- Covers the gears and electrics on a band sealer's rising head, and carries its controls.
- Datum: centre of the mounting plate's top, 831 x 300 mm; y rearward, z up. Plate holes, 4.5 mm: x -400, ±125, 345 at y -140; x -345, ±125, 345 at y 140.
- Front, centred at x 249, z 68: panel frame with 290 x 88 opening, M3 studs on 295 x 100.
- Rear: breaker nose 35.6 x 45 at x 215, z 70; inlet cut-out 27.5 x 20 at x 265, z 28; air for a fan.
- Centred on the breaker: its rail's two M4 screws, 100 apart in x, and its terminal screws on 17.8 x 77, turned from outside. Earth stud M4 at x 283, z 90.
- On the plate, a heated shroud's two M5 screws, with washers 10 across, at x -308 and -286, y -132.
- Lift arms, 12 thick and 60 high, enter from behind at x ±300; a 14 mm shaft rises at x -258, y 103.
- Wired from above once in place; flat ends and a 2 mm lid close it.
- The lid's M3 screws: x ±402, -134, 158 at y -132; x ±402 at y 95; x -134, 158 at y 123.
- Room: columns at y 155; crank arm 141 above the plate.
- Dry room, wiped daily; 600 a year.

The cover comes down over a finished head, so it is a hood: front wall, roof and rear wall folded from one 2 mm sheet, 835 x 304 x 138 mm. Stainless 304 stands daily wiping without paint.

- With its lid the hood is 140 mm high, just under the crank arm. The rear wall stands 3 mm clear of the columns.
- Lips 18 mm wide turn inward onto the plate. They hold pressed-in M4 nuts, because 2 mm of sheet has fewer than three turns of that thread. The screws come up through the plate. A plain lip would leave the nuts' centres 6 mm from its free edge, where makers ask for about 6.9 so that the edge doesn't bulge. So an ear 14 mm long widens the lip by 1 mm at each nut, which gives 7 mm and keeps the nuts over the plate's holes.
- The arms' slots are 14 mm wide and 61 high, which leaves 1 mm round each arm. They are open below, so the hood drops over the arms.
- Three windows in the roof give access for wiring. The strips between them still tie front and rear walls together.
- Fourteen rear slots, 90 x 4 mm, pass the fan's air: 14 x 357 mm² is about 50 cm². They are too narrow for a fingertip.

The part in build123d (millimetres):

```python
"""Housing. Front, top and rear wall in one sheet; z = 0 is its underside, on the plate's top. The plate's centre is x = 0, y = -35."""

import math
from build123d import *

SIDES = (-1, 1)
CORNER_R = 3  # of plates cut by laser
CLEAR = {3: 3.4, 4: 4.5, 5: 5.5, 6: 6.6, 8: 9}  # ISO 273 clearance holes
CLINCH = {3: (4.2, 6.3, 1.5), 4: (5.4, 7.9, 2), 5: (6.4, 8.7, 2)}  # self-clinching nuts: shank, body and height
BASE_L = 750
SIDE_W = 80
SIDE_X = (BASE_L - SIDE_W) / 2
COLUMN_X = SIDE_X
COLUMN_W = 52
COLUMN_IN = COLUMN_X - COLUMN_W / 2
WEB_X = COLUMN_IN - 3
SEAL_Y = -95
SHAFT_X = -258
HEAD_L, HEAD_FRONT, HEAD_REAR, HEAD_TOP, PLATE_TOP = 835, -187, 117, 1185, 1045
HOUSING_T = 2
HOUSING_LIP = 18
NUT_EDGE = 7  # from an M4 nut's centre to the lip's free edge, which has an ear there
LID_T = 2
ROOF_TOP = HEAD_TOP - LID_T
HOUSING_H = ROOF_TOP - PLATE_TOP
HOUSING_SCREWS = [  # the first stands clear of what hangs under the plate
    (x, y) for left, y in ((-400, HEAD_FRONT + 12), (-345, HEAD_REAR - 12)) for x in (left, -125, 125, 345)
]
ROOF_SHAFT_HOLE = 18
CUT_PLAY = 1
WINDOW_R = 8
LID_SCREWS = [(x, -167) for x in (-402, -134, 158, 402)] + [(-402, 60), (-134, 88), (158, 88), (402, 60)]
ROOF_WINDOWS = [  # over the gears and fan, over the board, and over the terminals
    [(-392, -157), (-10, -157), (-10, 78), (-200, 78), (-200, 45), (-392, 45)],
    [(20, -85), (148, -85), (148, 90), (20, 90)],
    [(168, 12), (222, 12), (222, -30), (326, -30), (326, -125), (392, -125), (392, 90), (168, 90)],
]
LIFT_ARM_T = 12
LIFT_ARM_H = 60
LIFT_ARM_X = WEB_X - LIFT_ARM_T / 2
NOTCH_W = 13
PANEL_X = 249
PANEL_Z = 1113
PANEL_OPENING = (290, 88)
PANEL_STUDS = (295, 100)
MODULE = 1.5
STEEL_TEETH = 36
MIDDLE_TEETH = 76
DRIVEN_TEETH = 44
ROW = MODULE * DRIVEN_TEETH / 2  # offset of the wheels' axles
EMBOSS_X, STATION = -225, 72  # place of one pair of the head's wheels; from one pair to the next
PRINT_X = EMBOSS_X - STATION
FRONT_Y, REAR_Y = SEAL_Y - ROW, SEAL_Y + ROW
MIDDLE_GEAR = (EMBOSS_X + STATION / 2, REAR_Y + math.sqrt((MODULE * (DRIVEN_TEETH + MIDDLE_TEETH) / 2) ** 2 - (STATION / 2) ** 2))
SHAFT_Y = MIDDLE_GEAR[1] + math.sqrt((MODULE * (STEEL_TEETH + MIDDLE_TEETH) / 2) ** 2 - (SHAFT_X - MIDDLE_GEAR[0]) ** 2)
SHROUD_ROW = -39
SHROUD_SCREWS = 22
SHROUD_MOUNTS = [(PRINT_X + s * SHROUD_SCREWS / 2, FRONT_Y + SHROUD_ROW) for s in SIDES]
WALL_EARTH = (283, 1135)
BREAKER_X, REAR_WALL_Z, BREAKER_SCREWS = 215, 1115, 100
BREAKER_CLAMPS, DRIVER_HOLE = 77, 9.5  # between its upper and lower terminal screws; the plugged holes before them
INLET_X, INLET_Z = 265, 1073
VENTS, VENT_PITCH, VENT_SLOT = 14, 12, (90, 4)
BREAKER_W = 35.6
BREAKER_NOSE = 45
INLET_CUT_W, INLET_CUT_H = 27.5, 20  # IEC 60320 C14
UP = (0, 0, 0)
DOWN = (180, 0, 0)
STAND, HANG = (Align.CENTER, Align.CENTER, Align.MIN), (Align.CENTER, Align.CENTER, Align.MAX)


def outline(points, plane=Plane.XY):
    """A face through corners (u, v) or (u, v, radius)."""
    with BuildSketch(plane) as face:
        Polygon(*[p[:2] for p in points], align=None)
        for p in points:
            if len(p) > 2:
                fillet(face.vertices().sort_by_distance((p[0], p[1], 0))[0], p[2])
    return face.sketch


def folded(points, t, r, plane):
    """The section of bent sheet: the metal lies left of the line through the points; r is the inside radius."""
    ways = [(Vector(b) - Vector(a)).normalized() for a, b in zip(points, points[1:])]
    near, far = [], []
    for p, a, b in zip(points, ways[:1] + ways, ways + ways[-1:]):
        q = Vector(p) + Vector(-a.Y - b.Y, a.X + b.X) * (t / (1 + a.dot(b)))
        turn = a.cross(b).Z
        radii = ((), ()) if abs(turn) < 1e-6 else ((r + t,), (r,)) if turn > 0 else ((r,), (r + t,))
        near.append((*p, *radii[0]))
        far.append((q.X, q.Y, *radii[1]))
    return outline(near + far[::-1], plane)


def drill(way, places, d, depth):
    """Holes into a face that looks that way."""
    with Locations(*[Location(p, way) for p in places]):
        Cylinder(d / 2, depth, align=HANG, mode=Mode.SUBTRACT)


with BuildPart() as housing:
    section = [(HEAD_REAR - HOUSING_LIP, 0), (HEAD_REAR, 0), (HEAD_REAR, HOUSING_H), (HEAD_FRONT, HOUSING_H), (HEAD_FRONT, 0),
               (HEAD_FRONT + HOUSING_LIP, 0)]
    extrude(folded(section, HOUSING_T, HOUSING_T, Plane.YZ), HEAD_L / 2, both=True)
    with Locations(*[(x, y, 0) for x, y in HOUSING_SCREWS]):  # ears, so that the lip's edge doesn't bulge at the nuts
        Box(2 * NUT_EDGE, 2 * NUT_EDGE, HOUSING_T, align=STAND)
    with BuildSketch(Plane.XZ.offset(-HEAD_FRONT)):
        with Locations((PANEL_X, PANEL_Z - PLATE_TOP)):
            RectangleRounded(*PANEL_OPENING, CORNER_R)
            with GridLocations(*PANEL_STUDS, 2, 2):
                Circle(CLEAR[3] / 2)
    extrude(amount=-HOUSING_T, mode=Mode.SUBTRACT)
    with BuildSketch(Plane.XZ.offset(-HEAD_REAR)):  # rear wall: breaker, earth stud, inlet and vents
        with Locations((BREAKER_X, REAR_WALL_Z - PLATE_TOP)):
            Rectangle(BREAKER_W + CUT_PLAY, BREAKER_NOSE + CUT_PLAY)
            with GridLocations(BREAKER_SCREWS, 0, 2, 1):
                Circle(CLEAR[4] / 2)
            with GridLocations(BREAKER_W / 2, BREAKER_CLAMPS, 2, 2):  # a screwdriver reaches the breaker's terminals here
                Circle(DRIVER_HOLE / 2)
        with Locations((WALL_EARTH[0], WALL_EARTH[1] - PLATE_TOP)):
            Circle(CLEAR[4] / 2)
        with Locations((INLET_X, INLET_Z - PLATE_TOP)):
            RectangleRounded(INLET_CUT_W, INLET_CUT_H, 1)
        with Locations((0, REAR_WALL_Z - PLATE_TOP)):
            with GridLocations(VENT_PITCH, 0, VENTS, 1):
                SlotOverall(*VENT_SLOT, rotation=90)
    extrude(amount=HOUSING_T, mode=Mode.SUBTRACT)
    with Locations(*[(s * LIFT_ARM_X, HEAD_REAR, 0) for s in SIDES]):  # the carriage arms enter here
        Box(LIFT_ARM_T + 2 * CUT_PLAY, 2 * (HOUSING_LIP + CUT_PLAY), LIFT_ARM_H + CUT_PLAY, align=STAND, mode=Mode.SUBTRACT)
    drill(UP, [(SHAFT_X, SHAFT_Y, HOUSING_H)], ROOF_SHAFT_HOLE, HOUSING_T)
    for window in ROOF_WINDOWS:
        extrude(outline([(x, y, WINDOW_R) for x, y in window], Plane.XY.offset(HOUSING_H)), -HOUSING_T, mode=Mode.SUBTRACT)
    drill(UP, [(x, y, HOUSING_H) for x, y in LID_SCREWS], CLINCH[3][0], HOUSING_T)
    drill(DOWN, [(x, y, 0) for x, y in HOUSING_SCREWS], CLINCH[4][0], HOUSING_T)
    drill(DOWN, [(x, y, 0) for x, y in SHROUD_MOUNTS], NOTCH_W, HOUSING_T)  # the lip clears the shroud's screws

result = housing.part
```
